A benchtop laboratory instrument needs a cover for its left side, with no screws in sight. Measure x to the right and y back from the centre of the sample block, z up from the bench; the cover may reach x = -170, y = 420 and z = 360. It fixes to a steel deck with its top at z = 145.5 and M4 nuts at x = -104, y = 175 and 315, and to a post whose outer face is at x = -136, with a 4.8 mm hole at y = 386, z = 226. The roof goes on later and meets it at x = -112: three 4 mm pegs drop in at x = -106, y = 160, 265 and 370, and barbs at y = 212 and 318 hook under z = 345.1. A sliding lid, 149.4 mm to each side at its foot (z = 178), passes inside its front edge. It carries no working load, is wiped with 70% ethanol, and 1,500 are needed a year.

The cover is a curved skin with fixings at several depths, which suits injection moulding at 1,500 a year. PC-ABS V0, 3 mm thick, is stiff enough for a cover without load.

Because the roof comes later, the deck screws can be driven from above. Two ribbed shelves reach about 64 mm in from the wall, over the deck's nuts. At the rear, a drafted boss, cored 3.3 mm, takes a tapping screw from inside the post. No screw shows.

Along the roof seam, three ledges have slots 4.6 x 4.2 mm for the pegs. The longer way runs front to back, where mouldings of this length vary most. Two bars between them catch the barbs.

The front edge sweeps down in a curve. Behind it an inner rim turns in to about 3.5 mm from the lid, which closes the view inside without touching the lid. A 1.5 mm radius eases the corner behind that rim.

The part in build123d (millimetres):

```python
"""Left shell."""

import math
from functools import cache
from build123d import *

WALL = 3
INSIDE_R, LAND = WALL / 2, 1.2  # in the corners between walls; the blunt edge where a wall runs out
WAIST, REAR = 160, 416  # height of the widest line; rear face
SHELL = 165, (150.5, 344.5), 356, 38, (143, 11.5), 11.5, 33.5
FRONT = 150.5, (139, 337), 346.5, 28, (135, 29), 18, 27
REAR_ROUND, REAR_RIM = 28, 22
ROCKER_Y, ROCKER_R = -20, 420  # the underside sweeps up toward the chin
RIM = [(125, 365), (132, 335), (133, 310), (126, 286), (112, 259), (59, 181), (15, 128), (-30, 78), (-54, 58), (-78, 45), (-102, 37.5), (-130, 33)]
SKIRT = [(-130, 29), (-60, 30), (8, 33), (46, 51), (345, 51), (378, 92), (392, 128), (REAR + 5, 136)]
TOP_HALF = 112
LEDGES, HOOKS, SEAM_Z, PEG_X = [160, 265, 370], [212, 318], 346.6, 106  # the top shell rests, snaps in and pegs the sides together
BARB_L = 10
CATCH_Z = SEAM_Z - 1.5
SHELF_X, SHELF_Y, SHELF_T = 104, [175, 315], 2.85  # the side shells are screwed down on the deck plate through the open top
SHEET = 2
CHASSIS_HALF = 136
SHELL_BOSS = 386, 226
PLATE_Z = 143.5
PLATE_TOP = PLATE_Z + SHEET
DOWN = (0, 0, -1)
LOW = Align.CENTER, Align.CENTER, Align.MIN


def side_plane(x):
    return Plane.YZ.offset(x)


def level(z):
    return Plane.XY.offset(z)


def front_plane(y):
    return Plane.XZ.offset(-y)


@cache
def section(sizes, inset=0):
    """Barrel sides, crowned top and round corners, seen from the front."""
    half, (sx, sz), crown, shoulder_r, (hx, hz), keel, hip_r = sizes
    with BuildSketch() as outline:
        with BuildLine():
            for s in (1, -1):
                TangentArc((s * half, WAIST), (s * sx, sz), tangent=(0, 1))
                TangentArc((s * half, WAIST), (s * hx, hz), tangent=(0, -1))
            ThreePointArc((-sx, sz), (0, crown), (sx, sz))
            ThreePointArc((-hx, hz), (0, keel), (hx, hz)) if keel < hz else Line((-hx, hz), (hx, hz))
        make_face()
        fillet(outline.vertices().group_by(Axis.Y)[-1], shoulder_r)
        fillet(outline.vertices().group_by(Axis.Y)[0], hip_r)
    with BuildSketch() as inner:  # concentric arcs
        with BuildLine():
            for edge in outline.edges():
                normals = [(edge @ t, (edge % t).cross(Vector(0, 0, 1))) for t in (0, 0.5, 1)]
                a, b, c = [p - n * math.copysign(inset, n.dot(p - Vector(0, WAIST)) * inset) for p, n in normals]
                Line(a, c) if edge.geom_type == GeomType.LINE else ThreePointArc(a, b, c)
        make_face()
    return inner.sketch


@cache
def tunnel(sizes, inset, start=-170, end=REAR + 40):
    with BuildPart() as body:
        with BuildSketch(front_plane(start)):
            add(section(sizes, inset))
        extrude(amount=start - end)
    return body.part


@cache
def hull(inset, chin=True):
    """The instrument's outer form, drawn in by the inset."""
    with BuildPart() as body:
        add(tunnel(SHELL, inset, ROCKER_Y, REAR - inset))
        fillet(body.faces().sort_by(Axis.Y)[-1].edges(), REAR_ROUND - inset)
        if chin:
            revolve(body.faces().sort_by(Axis.Y)[0], Axis((0, ROCKER_Y, ROCKER_R), (-1, 0, 0)), 26)
    return body.part


@cache
def behind_rim(shift=(0, 0), draft=0.012):
    """All that lies behind the sweeping front edge of the shells."""
    with BuildPart() as body:
        with BuildSketch(side_plane(SHELL[0] + 5)):
            with BuildLine():
                edge = Spline([(y + shift[0], z + shift[1]) for y, z in RIM])
                Polyline(edge @ 1, (RIM[-1][0] + shift[0], 0), (REAR + 20, 0), (REAR + 20, 380), ((edge @ 0).X, 380), edge @ 0)
            make_face()
        extrude(amount=70, dir=(-1, draft, -draft))
    return body.part


def boss(plane, length, d=8.6, bore=3.3, depth=None):
    """A drafted screw boss from the plane along its normal, cored from that end."""
    with BuildPart() as body:
        with Locations(plane):
            Cone(d / 2, d / 2 + length * 0.01, length, align=LOW)
            Cone(bore / 2, bore / 2 - (depth or length) * 0.01, depth or length, align=LOW, mode=Mode.SUBTRACT)
    return body.part


def feather(room, foot):
    """What comes off a curved wall at its level foot, so that it ends in a land."""
    with BuildPart() as body:
        extrude(room.solid().split(level(foot + LAND)).faces().filter_by(Plane.XY)[0], amount=2 * LAND, dir=DOWN)
    return body.part


def peg_slots():
    with BuildPart() as slots:
        with BuildSketch(level(SEAM_Z - 3)):
            with Locations(*[(PEG_X, y) for y in LEDGES]):
                SlotOverall(4.6, 4.2, 90)
        extrude(amount=15)
    return slots.part


def shelf_holes():
    with BuildPart() as pins:
        with Locations(*[(SHELF_X, y, PLATE_TOP - 1) for y in SHELF_Y]):
            Cone(2.45, 2.35, SHELF_T + 2, align=LOW)
    return pins.part


@cache
def make_right_shell():
    with BuildPart(mode=Mode.PRIVATE) as shelves:
        with BuildSketch(side_plane(SHELF_X - 6)):
            with Locations(*[(y, PLATE_TOP + 0.35) for y in SHELF_Y]):
                Rectangle(20, SHELF_T - 0.45, align=(Align.CENTER, Align.MIN))
                with Locations((-9, 0), (9, 0)):
                    Rectangle(2, 6, align=(Align.CENTER, Align.MIN))
        extrude(amount=70, taper=-0.52)
        with Locations(*[(SHELF_X, y, PLATE_TOP) for y in SHELF_Y]):
            Cylinder(5, 1, align=LOW)
        with BuildSketch(side_plane(TOP_HALF)):  # catches for the top shell
            with Locations(*[(y, CATCH_Z) for y in HOOKS]):
                Rectangle(BARB_L + 4, 2.5, align=(Align.CENTER, Align.MIN))
        extrude(amount=18, taper=-0.52)
        add(hull(1), mode=Mode.INTERSECT)
        add(shelf_holes(), mode=Mode.SUBTRACT)
    with BuildPart(mode=Mode.PRIVATE) as ledges:
        with BuildSketch(side_plane(PEG_X - 5)):
            with Locations(*[(y, SEAM_Z - 1.03) for y in LEDGES]):
                Rectangle(12, 2)
        extrude(amount=35, taper=-0.6)
        add(hull(1), mode=Mode.INTERSECT)
        add(peg_slots(), mode=Mode.SUBTRACT)
    with BuildPart(mode=Mode.PRIVATE) as rim:
        add(hull(1))
        add(behind_rim((3.6, -2.4), -0.012), mode=Mode.SUBTRACT)
        add(tunnel(FRONT, -2.5), mode=Mode.SUBTRACT)
    with BuildPart(mode=Mode.PRIVATE) as inside:
        add(boss(Plane((CHASSIS_HALF, *SHELL_BOSS), z_dir=(1, 0, 0)), 30, depth=23))
        add(hull(1), mode=Mode.INTERSECT)
    with BuildPart() as shell:
        add(hull(0))
        add(hull(WALL), mode=Mode.SUBTRACT)
        add([rim.part, inside.part])
        add(behind_rim(), mode=Mode.INTERSECT)
        add(tunnel(SHELL, REAR_RIM, REAR - 15), mode=Mode.SUBTRACT)
        with BuildSketch(side_plane(TOP_HALF)):
            Polygon(*SKIRT, (REAR + 5, 370), (SKIRT[0][0], 370), align=None)
            fillet(vertices().filter_by_position(Axis.X, -100, 385), 45)
        extrude(amount=60, dir=(1, 0, -0.012), mode=Mode.INTERSECT)
        rim_back = shell.faces().filter_by(GeomType.EXTRUSION).sort_by(SortBy.AREA)[-2]
        fillet(rim_back.edges().sort_by(Axis.X)[-1], INSIDE_R)  # it runs on along the whole rim
        add(feather(hull(WALL), SKIRT[0][1]), mode=Mode.SUBTRACT)
        add([ledges.part, shelves.part])
    return shell.part


result = make_right_shell().mirror(Plane.YZ)
```
